Hold a micro servo's motor, angle sensor and gear shafts in line, centres within 0.05 mm. Datum: lower face, z 0, centred, x lengthwise.

Below: a 23 x 12 mm cover, R1, with lips 14 mm long, 0.7 high, 11.2 across. Its -x wall has a notch 3.8 mm wide, tapering 3° a side; grip the 0.8 mm wires there, tops at z -3.3.

Above, at z 10.7: a cover with 1.93 mm sockets, 1 deep, at (-10.2, -4.7) and (10.2, 4.7), the second 0.3 longer in x. Screws, 1 mm, pass at (±10.2, ±4.7).

On y 0:
- x -5.5: 1.2 mm sensor shaft, round from z 9.8, 18 N; gear seat z 12.2.
- x 0.6: fixed 1.2 mm pin, foot z 7; 9.9 mm gear, seat z 10.8.
- x 6.3: motor, seat z 9.5, bush 3.7 mm, can 10 mm, flats 8 apart in x.

Sensor: 9 x 9.8 x 3 mm, seat z 9.5; inward hooks 3.9 mm long at x -4.7, y ±4.2, catching 0.8 above the seat.

500,000 yearly.

Centres within 0.05 mm call for one piece, with all three shaft holes formed by the same mould half. It is injection moulded in PA6, with 0.8 mm walls and a 1.2 mm deck between z 9.5 and 10.7.

The sensor shaft runs in a 1.23 mm bore, 2.7 mm long, and bears on 2.4 mm of it: 18 / (1.2 × 2.4) = 6 MPa. The pin is pressed into a 1.188 mm hole over 3.8 mm, with a closed bottom as its stop. The motor's bush fills a 3.72 mm hole, and a partition and two ribs hold its flats.

The sensor's hooks snap through two windows onto ledges sunk 0.5 mm into the deck, clear of the gears. Six crush ribs, 0.05 mm tight, centre it and stop it from turning.

Two 1.9 mm collars round the screw holes locate the top cover. A tapered tongue fills the notch and squeezes the wires by 0.15 mm. The post walls between screws and motor are thin, about 0.3 mm at the seam.

The part in CadQuery (millimetres):

```python
"""Middle case. Origin on the seam."""

import math
import cadquery as cq

CASE_L, CASE_W, CORNER_R = 23.0, 12.0, 1.0  # at the seam, where the case is widest
SEAM_Z, DECK_Z = 5.3, 16.0
WALL, DECK_T, DRAFT = 0.8, 1.2, 0.5
SCREW_X, SCREW_Y, SCREW_HOLE = 10.2, 4.7, 1.2
POST_R = 1.15  # corner posts round the screws
COLLAR_D, COLLAR_H, COLLAR_DRAFT = 1.9, 0.9, 2
LIP_L, LIP_T, LIP_H = 14.0, 0.4, 0.7
WINDOW_X, WINDOW_Y, WINDOW_L, WINDOW_W = -4.7, 4.75, 4.0, 1.2
LEDGE_W, LEDGE_DROP = 0.4, 0.5
RIB_T = 0.6
RIB_Y = 2.0
MOTOR_ROOM_D = 10.28  # at the seam; with draft the relieved posts stay 0.05 clear of the can
CRUSH, CRUSH_W, CRUSH_RAMP, CRUSH_X, CRUSH_PITCH = 0.05, 0.4, 0.8, -4.6, 6.0  # ribs that grip the potentiometer, also once the nylon has swollen
NOTCH_W, NOTCH_DRAFT, LEAD_GRIP = 3.8, 3, 0.15  # the tongue squeezes the wires by LEAD_GRIP
RUN_PLAY, SEAT_PLAY, SLIP_PLAY, GAP = 0.03, 0.02, 0.05, 0.1
PRESS = 0.012  # every press fit has a knurl or a square as well
LEAD_IN, BLEND, EDGE_R = 0.3, 0.2, 0.1
OUTPUT_X, PIN_CENTRES, MOTOR_CENTRES = -5.5, 6.1, 5.7
PIN_X = OUTPUT_X + PIN_CENTRES
MOTOR_X = PIN_X + MOTOR_CENTRES
PIN_D = 1.2
PIN_TOP_Z = 26.3
PIN_L = 14.0
SENSOR_D = 1.2
PIN_BOSS_D, SHAFT_BOSS_D, GEAR_ROOM_D = 2.8, 3.6, 10.35
FIRST_Z = 16.1
SECOND_Z = 17.5
GATE_R = 2.9
GATE_SCAR = 0.2
DIMPLE_D = 1.2
MOTOR_BUSH_D = 3.7
MOTOR_FLATS = 8.0
MOTOR_L = 12.0
POT_L = 9.0
POT_W = 9.8
POT_H = 3.0
BOARD_T = 0.8
WIRE_D = 0.8
SLOPE = math.tan(math.radians(DRAFT))
MIDDLE_H = DECK_Z - SEAM_Z
CEILING_Z = DECK_Z - DECK_T  # motor and potentiometer seat here
BOARD_Z = CEILING_Z - MOTOR_L - BOARD_T
LEAD_Z = BOARD_Z - WIRE_D / 2
CORNERS = [(i * SCREW_X, j * SCREW_Y) for i in (-1, 1) for j in (-1, 1)]
COLLARS = [(-SCREW_X, -SCREW_Y), (SCREW_X, SCREW_Y)]


def level(z, x=0):
    return cq.Workplane("XY", origin=(x, 0, z))


def rounded(length, width, radius):
    return cq.Sketch().rect(length, width).vertices().fillet(radius)


def room(length, width, z, depth, post_r=POST_R):
    """The inside of a case piece, open at z: a drafted rectangle less the four corner posts."""
    posts = (
        level(z)
        .rarray(2 * (SCREW_X + post_r), 2 * (SCREW_Y + post_r), 2, 2)
        .placeSketch(rounded(4 * post_r, 4 * post_r, post_r))
        .extrude(depth, taper=-DRAFT)
    )
    return (
        level(z)
        .rect(length - 2 * WALL, width - 2 * WALL)
        .extrude(depth, taper=DRAFT)
        .cut(posts)
        .faces(">Z")
        .edges()
        .fillet(BLEND)
    )


def motor_relief(z, depth):
    """What the two posts beside the motor give up for its can; open at z."""
    flats = level(z, MOTOR_X).rect(MOTOR_FLATS + 2 * GAP, 2 * SCREW_Y).extrude(depth, taper=DRAFT)
    return level(z, MOTOR_X).circle(MOTOR_ROOM_D / 2).extrude(depth, taper=DRAFT).intersect(flats)


ceiling = CEILING_Z - SEAM_Z
case = (
    cq.Workplane("XY")
    .placeSketch(rounded(CASE_L, CASE_W, CORNER_R))
    .extrude(MIDDLE_H, taper=DRAFT)
    .faces(">Z")
    .edges()
    .fillet(EDGE_R)
    .cut(room(CASE_L, CASE_W, 0, ceiling))
    .cut(motor_relief(0, ceiling))
)

# Rebates for the bottom cover's lips
case = case.cut(
    level(0).rect(LIP_L + GAP, CASE_W - 2 * WALL + 2 * LIP_T + SLIP_PLAY).extrude(LIP_H + GAP)
)

# Tongue that fills the notch and grips the lead
tongue_h = SEAM_Z - LEAD_Z - WIRE_D / 2 + LEAD_GRIP
tongue_top = NOTCH_W / 2 - GAP
tongue_tip = tongue_top - tongue_h * math.tan(math.radians(NOTCH_DRAFT))
case = case.union(
    cq.Workplane("YZ", origin=(-CASE_L / 2, 0, 0))
    .polyline([(-tongue_top, 0), (-tongue_tip, -tongue_h), (tongue_tip, -tongue_h), (tongue_top, 0)])
    .close()
    .extrude(WALL)
)

# Boss of the gear pin; a partition and two ribs hold the motor by its flats
rib_x = MOTOR_X + (MOTOR_FLATS + SLIP_PLAY + RIB_T) / 2
case = (
    case.union(level(ceiling, PIN_X).circle(PIN_BOSS_D / 2).extrude(-POT_H))
    .union(
        level(ceiling, MOTOR_X - (MOTOR_FLATS + SLIP_PLAY + WALL) / 2)
        .rect(WALL, CASE_W - WALL)
        .extrude(-POT_H)
    )
    .union(
        level(ceiling, rib_x)
        .pushPoints([(0, -RIB_Y), (0, RIB_Y)])
        .rect(RIB_T, RIB_T)
        .extrude(-POT_H)
    )
)

# Six crush ribs centre the potentiometer and keep it from turning
crush_rib = (
    cq.Workplane("XZ")
    .polyline([(-CRUSH, 0), (-CRUSH, CRUSH_RAMP - POT_H), (LEAD_IN, -POT_H), (WALL, -POT_H), (WALL, 0)])
    .close()
    .extrude(CRUSH_W / 2, both=True)
)
sides = [(CRUSH_X + i * CRUSH_PITCH / 2, j * POT_W / 2, j * 90) for i in (-1, 1) for j in (-1, 1)]
for x, y, outward in [*sides, (OUTPUT_X - POT_L / 2, 0, 180), (OUTPUT_X + POT_L / 2, 0, 0)]:
    case = case.union(crush_rib.rotate((0, 0, 0), (0, 0, 1), outward).translate((x, y, ceiling)))

# Bearing of the sensor shaft, cut back for the first gear; the second gear rides on it
bearing = (
    level(MIDDLE_H, OUTPUT_X)
    .circle(SHAFT_BOSS_D / 2)
    .extrude(SECOND_Z - DECK_Z)
    .cut(level(MIDDLE_H, PIN_X).circle(GEAR_ROOM_D / 2).extrude(SECOND_Z - DECK_Z))
)
case = case.union(bearing).cut(
    level(ceiling, OUTPUT_X).circle((SENSOR_D + RUN_PLAY) / 2).extrude(SECOND_Z - CEILING_Z)
)

# Groove under the first gear's gates, which run closest of all
case = case.cut(
    level(MIDDLE_H, PIN_X)
    .circle(GATE_R + DIMPLE_D / 2)
    .circle(GATE_R - DIMPLE_D / 2)
    .extrude(-GATE_SCAR)
)

# Seat of the first gear, and the pin's hole
case = case.union(level(MIDDLE_H, PIN_X).circle(PIN_BOSS_D / 2).extrude(FIRST_Z - DECK_Z)).cut(
    level(PIN_TOP_Z - PIN_L - SEAM_Z, PIN_X).circle((PIN_D - PRESS) / 2).extrude(PIN_L)
)

# Seat of the motor's bush
case = case.cut(level(ceiling, MOTOR_X).circle((MOTOR_BUSH_D + SEAT_PLAY) / 2).extrude(DECK_T))

# Two collars locate the top cover; 1.9 across
case = (
    case.union(
        level(MIDDLE_H).pushPoints(COLLARS).circle(COLLAR_D / 2).extrude(COLLAR_H, taper=COLLAR_DRAFT)
    )
    .cut(level(0).pushPoints(CORNERS).circle(SCREW_HOLE / 2).extrude(MIDDLE_H + COLLAR_H))
    .cut(
        level(0)
        .pushPoints(CORNERS)
        .circle(SCREW_HOLE / 2 + ceiling * SLOPE)
        .extrude(ceiling, taper=DRAFT)
    )
)

# Windows, with ledges for the potentiometer's hooks
ledge_y = WINDOW_Y - LEDGE_W / 2
case = case.cut(
    level(MIDDLE_H, WINDOW_X)
    .pushPoints([(0, -WINDOW_Y), (0, WINDOW_Y)])
    .rect(WINDOW_L, WINDOW_W)
    .extrude(-DECK_T)
).cut(
    level(MIDDLE_H, WINDOW_X)
    .pushPoints([(0, -ledge_y), (0, ledge_y)])
    .rect(WINDOW_L, WINDOW_W + LEDGE_W)
    .extrude(-LEDGE_DROP)
)

result = case
```
